- One of twelve wings that drive a submerged body forward as waves lift and drop it.
- Datum: pivot axis at the wing's root; x aft, y outward, mm.
- Shaft: steel, 25 diameter, reaches 115 into the wing. Two M6 threads cross it along x at y 20 and 42.
- A washer, 44 across, runs against the root face.
- The next pivots are 200 ahead and behind; all wings swing together by ±20°.
- Overall width allows 660 outward from the root.
- Worst load: 650 N square to the wing, centred at x 33, y 266.
- Must come off from outside with a hand key.
- Sea water and knocks at launch.
- 360 a year; no tool above €8,000.

At 360 a year a mould is conceivable, but the tool limit and later shape changes speak for routing. I cut each foil from 35 mm phenolic laminate plate, one face after the other, and paint it.

The chord is 190 mm, which leaves 10 mm to the next foil. The pivot sits 42 mm behind the leading edge, so the load always turns the trailing edge away from the flow. The foil is 570 mm long with a rounded tip, about 0.1 m² in area.

A plain section 17.5 mm thick can't hold a 25 mm shaft. Over the socket the section swells to about 34 mm, which leaves over 4 mm of wall at the root. The socket is 117 mm deep. Two set screws enter by a flat on the leading edge and cross foil and shaft in the neutral plane, where bending is least.

The trailing edge stays 2.5 mm thick against chipping. I estimate 15 MPa of bending at 650 N, still to be tested. It is highest just past the shaft's end, where the spread load puts about 105 N m on the hollow section's 7,100 mm³.

The model, in build123d:

```python
"""Foil. Solid laminate, its plies along the chord plane. The worst load, 650 N, bends it by about 15 MPa."""

import functools
import math
from bisect import bisect
from typing import NamedTuple
from build123d import *

AFT = (1, 0, 0)
STARBOARD = (0, 1, 0)
COARSE = {3: 0.5, 4: 0.7, 5: 0.8, 6: 1, 8: 1.25, 10: 1.5, 12: 1.75, 16: 2, 20: 2.5}
LEAD = 0.5  # lead-in chamfer of bores and shaft ends


class Holes(NamedTuple):
    """Like holes: their mouths, the way in, diameter and depth. kind: drill, ream or tap."""

    at: list
    way: tuple
    d: float
    depth: float
    kind: str = "drill"
    blind: bool = False
    fine: float = 0  # pitch of a fine thread
    lead: float = 0

    @property
    def pitch(self):
        return self.fine or COARSE[self.d]

    @property
    def pilot(self):
        return round(self.d - self.pitch + 0.01, 1) if self.kind == "tap" else self.d - 0.25 * (self.kind == "ream")

    @property
    def pilot_depth(self):
        return self.depth + (2.5 * self.pitch if self.blind and self.kind == "tap" else 0)


AXLE = 25
FOIL = [(0, -42, 148, 17.5, 0.95), (140, -42, 148, 17.5, 0.8), (280, -41, 146, 13.4, 0), (390, -39, 142, 9.8, 0), (465, -34, 132, 7.8, 0), (518, -25, 115, 6.5, 0), (551, -11, 92, 5.5, 0),
        (570, 12, 62, 4.2, 0)]  # along the span: leading edge and trailing edge from the pivot, thickness of the NACA section, and the share by which it swells over the shaft
FOIL_PLATE, FOIL_TRAILING_T, FOIL_SWELL_W, SOCKET_L = 35, 2.5, 26, 117
FOIL_SCREWS, FOIL_SCREW, FOIL_SCREW_L = (20, 42), 6, 45  # cross screws along the chord, in the neutral plane of foil and shaft; they go in by the leading edge
FOIL_SPOT = (FOIL[0][1] - 20, FOIL[0][1] + 6, -20, FOIL_SCREWS[-1] + 14, 9)  # a flat on the leading edge, where the screws' holes start
FOIL_HOLES = dict(socket=Holes([(0, 0, 0)], STARBOARD, AXLE, SOCKET_L, "ream", True, lead=LEAD),
                  screws=Holes([(FOIL_SPOT[1], y, 0) for y in FOIL_SCREWS], AFT, FOIL_SCREW + 0.1, FOIL_SCREW_L / 2 - FOIL_SPOT[1] + 1, blind=True))


def outline(points):
    """A face through these corners; a third number rounds the corner."""
    runs = []
    for k, (x, y, *r) in enumerate(points):
        corner = Vector(x, y)
        a, b = ((Vector(*points[j % len(points)][:2]) - corner).normalized() for j in (k - 1, k + 1))
        if not r or not r[0]:
            runs.append([corner])
            continue
        half = math.radians(a.get_angle(b)) / 2
        reach, crown = r[0] / math.tan(half), r[0] / math.sin(half) - r[0]
        runs.append([corner + a * reach, corner + (a + b).normalized() * crown, corner + b * reach])
    edges = [Edge.make_three_point_arc(*run) for run in runs if len(run) == 3]
    edges += [Edge.make_line(a[-1], b[0]) for a, b in zip(runs, runs[1:] + runs[:1]) if (a[-1] - b[0]).length > 1e-6]
    face = Face(Wire(edges))
    return face if face.normal_at().Z > 0 else -face


def rect(x0, x1, y0, y1, r=0):
    return outline([(x0, y0, r), (x1, y0, r), (x1, y1, r), (x0, y1, r)])


def raise_(sketch, lo, hi, plane=Plane.XY, mode=Mode.ADD):
    """Extrudes a sketch, or several, from lo to hi along the plane's normal."""
    faces = sketch if isinstance(sketch, list) else [sketch]
    extrude([plane.offset(lo) * face for face in faces], hi - lo, dir=plane.z_dir, mode=mode)


def sink(sketch, lo, hi, plane=Plane.XY):
    raise_(sketch, lo, hi, plane, Mode.SUBTRACT)


def drill(*tables):
    for holes in tables:
        r, depth = holes.d / 2, holes.depth
        profile = [(r + holes.lead, 0), (r, holes.lead)] if holes.lead else [(r, 0)]
        profile += [(r, depth)]
        if holes.pilot_depth > depth:
            profile += [(holes.pilot / 2, depth), (holes.pilot / 2, holes.pilot_depth)]
        tip = holes.pilot_depth + 0.3 * holes.pilot * holes.blind
        tool = Solid.revolve(Plane.XZ * outline([*profile, (0, tip), (0, 0)]), 360, Axis.Z)
        add([Plane(at, z_dir=holes.way) * tool for at in holes.at], mode=Mode.SUBTRACT)


def between(rows, x):
    """The values at x, on smooth curves through the rows."""
    k = min(max(bisect([row[0] for row in rows], x) - 1, 0), len(rows) - 2)
    h = rows[k + 1][0] - rows[k][0]
    t = (x - rows[k][0]) / h

    def rate(i, c):
        a, b = rows[max(i - 1, 0)], rows[min(i + 1, len(rows) - 1)]
        return h * (b[c] - a[c]) / (b[0] - a[0])

    return [(1 + 2 * t) * (1 - t) ** 2 * rows[k][c] + t * (1 - t) ** 2 * rate(k, c) + t * t * (3 - 2 * t) * rows[k + 1][c] + t * t * (t - 1) * rate(k + 1, c) for c in range(1, len(rows[0]))]


def foil_section(y, front, back, thick, swell):
    def rise(s):
        naca = 5 * thick * (0.2969 * s**0.5 - 0.126 * s - 0.3516 * s**2 + 0.2843 * s**3 - 0.1036 * s**4)
        return naca * (1 + max(swell, 0) * math.exp(-((front + (back - front) * s) / FOIL_SWELL_W) ** 2)) + FOIL_TRAILING_T / 2 * s

    spots = [1 - math.cos(math.pi / 2 * k / 16) for k in range(17)]
    points = [(front + (back - front) * s, y, side * rise(s)) for side, run in ((1, spots[::-1]), (-1, spots[1:])) for s in run]
    return Wire([Edge.make_spline(points, parameters=list(range(len(points)))), Edge.make_line(points[-1], points[0])])


@functools.cache
def foil_body():
    """The foil without its holes: a tapering section with a rounded tip, which swells over the shaft."""
    rows = [(k, *row) for k, row in enumerate(FOIL)]
    return Solid.make_loft([foil_section(*between(rows, k / 4)) for k in range(4 * len(FOIL) - 3)])


with BuildPart() as foil:
    add(foil_body())
    sink(rect(*FOIL_SPOT), -FOIL_PLATE / 2, FOIL_PLATE / 2)
    drill(*FOIL_HOLES.values())

result = foil.part
```
